The cap closes a valve's air cylinder, holds its spring and takes the air line. From its rim, which seats on a Ø55 flange, a Ø52.44 register reaches 2 mm in and an M52 x 1 male thread runs from 4 to 15 mm. A spring, Ø28 outside and Ø20 inside, stands on the piston at 11.9 mm and must be held to 27.6 mm long; it pushes with up to 613 N. The piston's Ø19 hub has its top at 23.8 mm and must stop after rising 1.2 mm. Its Ø7.85 stem reaches 30 mm, with an O-ring for a Ø8 bore centred at 27.5 mm. A G1/8 fitting, 10 mm deep, enters from the top and seals on a flat. Air of up to 0.6 MPa lifts the piston with 1,025 N, the spring's room must breathe, and weight should be low. Yearly need: 5,000.

Low weight and modest loads point to 6061-T6, turned and clear anodised.

A Ø52.5 recess, 2.5 mm deep, fits the register with 0.06 mm of play. It is cut in one chucking with the thread and the stem's bore, so the piston runs true.

The spring's roof is at 39.5 mm and 3 mm thick. From it a Ø19 boss comes down to 25 mm, where it stops the hub. At 0.6 MPa it takes about 410 N, the piston's 1,025 N less the spring. The boss also centres the spring, with a chamfer to lead it on, and holds the Ø8 stem bore, which has a 20° lead-in for the O-ring. The pocket around it is Ø42, wider than the spring needs, so a stiff cutter fits.

G1/8 is tapped into the boss from a Ø21 pad, the flat on which the fitting seals. The M52 thread is put together with threadlocker, so that undoing the fitting can't unscrew the cap and let off the spring. A Ø1.5 hole at the back lets the spring's room breathe.

CAD program (CadQuery, mm):

```python
"""Cap."""

from math import radians, tan
import cadquery as cq

EDGE, SMALL_EDGE = 0.3, 0.2  # edge breaks
RELIEF_W, RELIEF_OVER = 2, 0.3  # behind the threads
SEAL_LEAD = 20  # degrees, where an O-ring enters a bore
VENT_D = 1.5
DRILL_POINT = 140
SPIGOT_D = 52
REGISTER_D = 52.5
STEM_D = 8
STEM_LEAD = 1.2
CAP_D, CAP_H, CAP_R, PAD_D, PAD_TOP = 55, 42.5, 5, 21, 43
CAP_THREAD_L, CAP_BORE_D, STOP_Z, POCKET_D, ROOF_Z, CAP_VENT_Z = 16, 46, 25, 42, 39.5, 21
REGISTER_DEPTH, SPRING_LEAD = 2.5, 1
AIR_D = 9.728
AIR_DEPTH = 10
AIR_DRILL = 8.8
AIR_DRILL_DEPTH = 12
HUB_D = 19


def slope(degrees):
    return tan(radians(degrees))


def turned(*corners):
    """A section of (diameter, z) corners, revolved about the z axis."""
    return (
        cq.Workplane("XZ")
        .polyline([(d / 2, z) for d, z in corners])
        .close()
        .revolve(360, (0, 0, 0), (0, 1, 0))
    )


pad = cq.Workplane("XY").circle(PAD_D / 2).extrude(PAD_TOP).faces(">Z").edges().chamfer(SMALL_EDGE)

body = (
    cq.Workplane("XY")
    .circle(CAP_D / 2)
    .extrude(CAP_H)
    .faces(">Z").edges().fillet(CAP_R)
    .faces("<Z").edges().chamfer(SMALL_EDGE)
    .union(pad)
)

# Register, thread, relief, and a bore that clears the spring and the piston's hub
bore = turned(
    (0, 0),
    (REGISTER_D + 2 * EDGE, 0),
    (REGISTER_D, EDGE),
    (REGISTER_D, REGISTER_DEPTH),
    (SPIGOT_D + 2 * SMALL_EDGE, REGISTER_DEPTH),
    (SPIGOT_D, REGISTER_DEPTH + SMALL_EDGE),
    (SPIGOT_D, CAP_THREAD_L),
    (SPIGOT_D + RELIEF_OVER, CAP_THREAD_L),
    (SPIGOT_D + RELIEF_OVER, CAP_THREAD_L + RELIEF_W),
    (CAP_BORE_D, CAP_THREAD_L + RELIEF_W),
    (CAP_BORE_D, STOP_Z),
    (0, STOP_Z),
)

# Spring pocket round the boss that stops the piston and takes its upper stem
pocket = turned(
    (HUB_D - 2 * SPRING_LEAD, STOP_Z),
    (POCKET_D, STOP_Z),
    (POCKET_D, ROOF_Z),
    (HUB_D, ROOF_Z),
    (HUB_D, STOP_Z + SPRING_LEAD),
)

# Stem bore with its O-ring lead-in, opening into the drilled air port
drill_z = PAD_TOP - AIR_DRILL_DEPTH
stem_and_air = turned(
    (0, STOP_Z),
    (STEM_D + 2 * STEM_LEAD * slope(SEAL_LEAD), STOP_Z),
    (STEM_D, STOP_Z + STEM_LEAD),
    (STEM_D, drill_z - (AIR_DRILL - STEM_D) / 2 / slope(DRILL_POINT / 2)),
    (AIR_DRILL, drill_z),
    (AIR_DRILL, PAD_TOP - AIR_DEPTH),
    (AIR_D, PAD_TOP - AIR_DEPTH),
    (AIR_D, PAD_TOP),
    (0, PAD_TOP),
)

# A hole from the axis out through the back
vent = cq.Workplane("XZ", origin=(0, 0, CAP_VENT_Z)).circle(VENT_D / 2).extrude(-CAP_D)

result = body.cut(bore).cut(pocket).cut(stem_and_air).cut(vent)
```
